This is the upright of an adjustable floor pedestal. An M18 stud slides inside it, and a nut on that stud rests on its top end.

Heights are from the slab. The foot's upper face is at 2 mm and offers a flat seat 23 mm across. The nut, 27 mm across flats, must rest at 169 mm. The stud reaches down to 48 mm at the lowest setting and 98 mm at the highest, and must slide freely without letting the head above tilt more than 1°.

The load is 22,000 N straight down. In a lone bay it can instead be 4,450 N acting 18 mm off the axis. The slab may be damp. Quantity: 1,200,000 a year.

Seat and nut fix the length at 167 mm. Between the 18 mm stud and the 23 mm seat, a stock welded tube of 22 × 1.6 mm fits. Its 18.8 mm bore leaves 0.8 mm of play. The tube must be ordered with its inside weld bead trimmed to 0.3 mm at most, because an untrimmed bead can stand higher than that play and stop the stud. Over the 71 mm of stud still inside at the highest setting, that allows 0.65° of tilt.

S355 carries the load with room to spare. Straight down it sees 22,000 / 102.5 mm² = 215 MPa. Off the axis, bending gives 80,100 / 488 mm³ = 164 MPa and compression adds 43 MPa.

The tube needs no thread, because the nut only rests on it. Sawing and deburring are the whole job. The ends must be square: one is welded to the foot, the other is the nut's bearing face. It is zinc plated together with the foot.

The model, in OpenSCAD:

```openscad
// Tube. z = 0 is its lower end, 2 mm above the slab.

$fn = 96;

tube_d = 22;
tube_wall = 1.6;
tube_l = 167;

linear_extrude(height = tube_l)
    difference() {
        circle(d = tube_d);
        circle(d = tube_d - 2 * tube_wall);
    }
```
